This part carries one wheel axle of a 50 kg inspection robot on the outside of a 5 mm hull plate, and slides 6 mm along the plate to tension a chain. Measured outward from the plate's outer face, the 20 mm axle runs in two 20 × 42 × 12 mm ball bearings that start at 3 and 27 mm, with an axle collar between their inner rings; a cap with a 2.8 mm spigot closes the outer end, four M5 screws on a 45 × 26 mm rectangle (long side along the hull) run through cap and plate, the plate's slot is 28.2 mm high, and a push screw bears on the outside at 5 mm. The wheel's cavity is 114 mm across, the tyre loads the axle with 250 N at 54 mm, the chain pulls with up to 1800 N at −37 mm, floors are wet and dusty, and 400 are needed a year.

The chain decides the load: 1800 × (33 + 37) / 24 = 5.3 kN on the inner bearing, or about 10 MPa over its 42 × 12 mm seat. Aluminium 6061 bears that easily, and a round body can be turned from bar.

Both bearings share one bore, cut in a single chucking so that they line up. It is 41.98 mm, a light press fit. Its floor at 3 mm has a 32 mm recess, so only the outer ring touches it. The bore runs on past the outer bearing to 42 mm to take the cap's spigot.

A 28 mm pilot, 4 mm long, guides the housing in the plate's slot without reaching through the plate. The outside is 62 mm: the 5.5 mm screw holes then have 2.25 mm of metal on both sides, towards the bore and towards the skin. The flat 62 mm face spreads the clamping force on the plate, and the plain cylinder gives the push screw its seat.

The model, in build123d:

```python
"""Axle housing."""

import math
from build123d import *

CLEAR = {2: 2.4, 3: 3.4, 4: 4.5, 5: 5.5, 6: 6.6, 8: 9}
B6004, B6008, B6805, B608, B686 = (20, 42, 12), (40, 68, 15), (25, 37, 7), (8, 22, 7), (6, 13, 5)  # bore, outside, width
LEAD_IN = 0.5
SEAT_FITS = {B6004: (0.01, 0.02), B6008: (0.01, 0.02), B6805: (0.01, -0.01), B608: (0.005, 0.01), B686: (0.005, -0.01)}
SIDE_T = 5
HOUSING_D = 62
HOUSING_L = 42
HOUSING_PILOT = 28
HOUSING_BORE = 22
HOUSING_BOLT_R, HOUSING_BOLT_ANGLE = 26, 30
AXLE_BEARING_Z = (3, 27)


def polar(radius, degrees):
    return radius * math.cos(math.radians(degrees)), radius * math.sin(math.radians(degrees))


def corners(width, height, x=0, y=0):
    return [(x + i * width / 2, y + j * height / 2) for i in (-1, 1) for j in (-1, 1)]


def section(*points):
    """The half section of a round piece from corners (diameter, z), or (diameter, z, chamfer)."""
    spots, path = [Vector(p[0] / 2, 0, p[1]) for p in points], []
    for k, (spot, point) in enumerate(zip(spots, points)):
        neighbours = spots[k - 1], spots[(k + 1) % len(spots)]
        path += [spot + (n - spot).normalized() * point[2] for n in neighbours] if len(point) > 2 else [spot]
    return Face(Wire.make_polygon(path))


def housing_bore(bearing):
    return bearing[1] - SEAT_FITS[bearing][1]


HOUSING_BOLTS = corners(*(2 * v for v in polar(HOUSING_BOLT_R, HOUSING_BOLT_ANGLE)))

pilot, bore, floor = HOUSING_PILOT, housing_bore(B6004), AXLE_BEARING_Z[0]
with BuildPart() as housing:
    revolve(section((HOUSING_BORE, 1 - SIDE_T), (pilot, 1 - SIDE_T, LEAD_IN), (pilot, 0), (HOUSING_D, 0, LEAD_IN), (HOUSING_D, HOUSING_L, LEAD_IN), (bore, HOUSING_L, LEAD_IN), (bore, floor), (32, floor),
                    (32, floor - 1), (HOUSING_BORE, floor - 1)), Axis.Z)
    with Locations(*HOUSING_BOLTS):
        Hole(CLEAR[5] / 2)

result = housing.part
```
